A drone's 6 kg battery, 236 × 124 × 84 mm, slides in from the rear by hand, one way round only, and this part guides and holds it against 120 N in any direction. Datum is the middle of the pack's lower rear edge, x forward: the deck's top lies 2 mm below and ends at x = 0, with 2.9 mm screws coming up at x = 20 and 231, y = ±66; the pack's side grooves, 5 mm high and 2 mm deep, begin at x = 16, 6 mm up, and run out at its front, where a foam pad pressed to 4.4 mm bears on it with about 20 N. A 22 mm wide pawl turns on a screw, whose shoulder is 5 mm thick and 30 mm long, at x = −30, 5.5 mm down, over two springs of 4 mm bore at x = −13, y = ±5.5, standing 15.5 mm down; a lower plate's edge is at x = 0, 19 to 21 mm down, and lamp leads pass below x = 36 to 96. Yearly need: 120.

Rails, lips, ramp and pawl fork belong in one piece so that pack and pawl stay in line. Sintered PA12 gives these undercuts without tooling, and the pack slides on it easily.

- The floor is 2 mm thick. It is cut away from x = 106 to 226 to save mass, but stays whole over the lamp's leads.
- The 3 mm rails are 12.5 mm high and leave 0.5 mm on each side. They flare by 2.5 mm over the first 14 mm, where they thin to 1.5 mm, and a ramp behind them rises 3 mm, so the pack finds its way in.
- Pointed lips reach 1.2 mm into the grooves. At full size they overlap the pack over 202 mm on both sides, and carry 120 N at about 0.25 MPa. A pack put in backward meets them with its closed groove ends.
- The pawl's fork has two 3.6 mm ears. With the foam's 20 N added, the screw presses on them with (120 + 20) / (2 × 3.6 × 5) = 3.9 MPa. The fork's foot leans on the lower plate's edge.

The part in CadQuery (millimetres):

```python
"""Battery tray. A floor with a ramp, two flared rails with pointed lips, the front stop and the pawl's fork.

The origin lies on the deck's top, 156 mm ahead of the pack's lower rear edge and 2 mm below it.
"""

import cadquery as cq

BODY_REAR = (156, 68, 112, 100)
DECK = 1.9
LOWER_TOP = 238
BELLY_GAP = 15
LOWER_Z = LOWER_TOP - DECK
BELLY_TOP = LOWER_Z - BELLY_GAP
BELLY_Z = BELLY_TOP - DECK
BATTERY_L = 236
BATTERY_W = 124
BATTERY_Z = LOWER_TOP + 2
BUFFER_SEATED = 4.4
RAIL_H, RAIL_FLARE, FLARE_L, LIP_START = 12.5, 2.5, 14, 20
TRAY_BOSSES = [(x, y) for x in (-136, 75) for y in (-66, 66)]
PAWL_L = 30
PAWL_DROP = 5.5
PAWL_W = 22
PAWL_PIVOT_L = 30
PAWL_FLOOR = -10
TRIGGER_HALF = 3
PAWL_SPRINGS = [(17, y, PAWL_FLOOR) for y in (-5.5, 5.5)]
SPRING_WIRE = 0.5
SPRING_D = 5
SHOULDER_HOLE = 5.1
PILOT = {2.2: 1.7, 2.9: 2.3}
PAWL = cq.Vector(-BODY_REAR[0] - PAWL_L, 0, BATTERY_Z - PAWL_DROP)


def spring_peg(length, seat):
    return cq.Solid.makeCone(SPRING_D / 2 - SPRING_WIRE - 0.2, 1.4, length, seat)


def symmetric(side):
    """An outline from its half on one side of the sketch's x axis."""
    return side + [(x, -y) for x, y in reversed(side)]


rear, front, half, floor = -BODY_REAR[0], BATTERY_L + BUFFER_SEATED - BODY_REAR[0], BATTERY_W / 2 + 0.5, BATTERY_Z - LOWER_TOP
pawl, edge = PAWL - cq.Vector(0, 0, LOWER_TOP), PAWL_L - 0.2

tray = (
    cq.Workplane("XY")
    .polyline(symmetric([(rear, half + RAIL_FLARE + 1.5), (rear + FLARE_L, half + 3), (front + 4, half + 3)]))
    .close()
    .extrude(RAIL_H)
)
# behind this window the floor shields the searchlight's leads
window = cq.Workplane("XY", origin=(10, 0, 0)).rect(120, BATTERY_W - 24).extrude(RAIL_H).edges("|Z").fillet(10)
bay = (
    cq.Workplane("XY", origin=(0, 0, floor))
    .polyline(symmetric([(rear, half + RAIL_FLARE), (rear + FLARE_L, half), (front, half)]))
    .close()
    .extrude(RAIL_H)
)
tray = tray.cut(window).cut(bay)

for side in (-1, 1):
    lip = (
        cq.Workplane("YZ", origin=(rear + LIP_START, side * (half + 0.3), RAIL_H - 2))
        .rect(0.6, 0.6)
        .workplane(offset=FLARE_L)
        .rect(4, 4)
        .workplane(offset=front - (rear + LIP_START + FLARE_L))
        .rect(4, 4)
        .loft(ruled=True)
    )
    tray = tray.union(lip)

# the ramp
ramp = (
    cq.Workplane("XZ")
    .polyline([(rear, floor), (rear - 9, -1), (rear - 9, -2.5), (rear - 0.2, -2.5), (rear - 0.2, 0), (rear, 0)])
    .close()
    .extrude(half + RAIL_FLARE, both=True)
)
tray = tray.union(ramp)

# the fork, whose foot leans on the belly plate's edge
foot = BELLY_Z - PAWL.z
fork = (
    cq.Workplane("XZ", origin=pawl.toTuple())
    .polyline([(edge, PAWL_DROP), (-2, PAWL_DROP), (-13, 0), (-13, -2), (TRIGGER_HALF, PAWL_FLOOR - 3), (edge, foot)])
    .close()
    .moveTo(0, 0)
    .circle(SHOULDER_HOLE / 2)
    .extrude(PAWL_PIVOT_L / 2 - 0.1, both=True)
)
tray = tray.union(fork)
for x, z in ((PAWL_L + 1.5, PAWL_FLOOR), (TRIGGER_HALF, 2 * PAWL_FLOOR)):
    corner = pawl + cq.Vector(x - 60, 0, z)
    tray = tray.cut(
        cq.Workplane("XY", origin=corner.toTuple()).box(60, PAWL_W + 0.6, 30, centered=(False, True, False))
    )
for seat in PAWL_SPRINGS:
    tray = tray.union(cq.Workplane(obj=spring_peg(6, pawl + cq.Vector(*seat))))

bosses = cq.Workplane("XY").pushPoints(TRAY_BOSSES).circle(3.4).extrude(RAIL_H)
pilots = cq.Workplane("XY").pushPoints(TRAY_BOSSES).circle(PILOT[2.9] / 2).extrude(10)
tray = tray.union(bosses).cut(pilots)

result = tray
```
